A robot hand hangs in a two-legged yoke. This is the driven leg, which takes the hand from the last wrist drive. The other leg runs in a bearing on the far side of the drive.

- Drive output, at the origin: a 34 mm face with a 12 mm pilot, four M3 threads on a 28 mm circle at 45° to the line toward the hand, and a 2.5 mm dowel 14 mm from the axis toward the hand.
- The drive's fixed mount is 1 mm behind that face.
- Hand plate: 40 mm wide and 8 mm thick, its end face in the same plane and its far side 62 mm from the axis. In that end are two M4 threads at ±15 mm and two 3 mm dowels at ±8 mm, all 58 mm from the axis.
- Torque about the axis: 8 N m held, 18 N m at peak.
- The mass hangs at the end of the arm, so every gram counts.
- Two a year, for indoor use.

With both neighbours in one plane, the leg is a flat 6 mm plate of 6061, milled. It is 40 mm wide to match the hand plate, and its upper end is a half round of 20 mm radius. That leaves 2.9 mm of metal outside the sunk screw heads.

A window of 24 × 20 mm in the middle saves mass where it does little work. Two bars of 10 × 6 mm remain at the edges, with 7 mm corner radii. In the plate's plane they have a second moment of 6 × (40³ − 20³) / 12 = 28,000 mm⁴, so 18 N m gives only about 13 MPa.

The M3 heads are sunk from the outside, and the drive side stays flat because of the 1 mm gap.

The two dowel holes at the hand are reamed together with the hand plate, so the leg takes the torque without shifting on its screws.

The model, in CadQuery:

```python
"""Yoke leg. Its outer face lies on z = 0 and the drive's output face on z = 6; the hand is toward +x."""

import cadquery as cq

CLEAR = {3: 3.4, 4: 4.5}  # clearance holes
COUNTERBORE = {3: 6.2}
LEAD_IN = 0.4

# The drive's output flange
SCREW = 3
COUNT = 4
HEAD_CIRCLE = 28
PILOT = 12
DOWEL = 2.5

YOKE = 62  # from the axis to the hand plate's far side
LINK_T = 8
WRIST_T = 6
GRIP = {3: 2.8}  # left under a sunk head

# Where the plate is screwed and dowelled onto the foot of the next
WIDTH = 40
CORNER_SCREW = 4
SCREW_PITCH = 30
PIN = 3
PIN_PITCH = 16

# A round end that runs out to a straight edge
plate = (
    cq.Workplane("XY")
    .moveTo(0, -WIDTH / 2)
    .lineTo(YOKE, -WIDTH / 2)
    .lineTo(YOKE, WIDTH / 2)
    .lineTo(0, WIDTH / 2)
    .threePointArc((-WIDTH / 2, 0), (0, -WIDTH / 2))
    .close()
    .extrude(WRIST_T)
)

# Flange seat: pilot bore, screws sunk from the outer face, dowel
plate = (
    plate.faces(">Z").workplane(origin=(0, 0, 0))
    .hole(PILOT)
    .faces(">Z").edges("%CIRCLE").edges(cq.selectors.RadiusNthSelector(0))
    .chamfer(LEAD_IN)
)
plate = (
    plate.faces("<Z").workplane(origin=(0, 0, 0))
    .polarArray(HEAD_CIRCLE / 2, 180 / COUNT, 360, COUNT)
    .cboreHole(CLEAR[SCREW], COUNTERBORE[SCREW], WRIST_T - GRIP[SCREW])
)
plate = (
    plate.faces(">Z").workplane(origin=(0, 0, 0))
    .pushPoints([(HEAD_CIRCLE / 2, 0)])
    .hole(DOWEL)
)

window = (
    cq.Workplane("XY")
    .center(36, 0)
    .rect(24, 20)
    .extrude(WRIST_T)
    .edges("|Z")
    .fillet(7)
)
plate = plate.cut(window)

# Screws and pins into the foot
foot_x = YOKE - LINK_T / 2
plate = (
    plate.faces(">Z").workplane(origin=(0, 0, 0))
    .pushPoints([(foot_x, -SCREW_PITCH / 2), (foot_x, SCREW_PITCH / 2)])
    .hole(CLEAR[CORNER_SCREW])
    .faces(">Z").workplane(origin=(0, 0, 0))
    .pushPoints([(foot_x, -PIN_PITCH / 2), (foot_x, PIN_PITCH / 2)])
    .hole(PIN)
)

result = plate
```
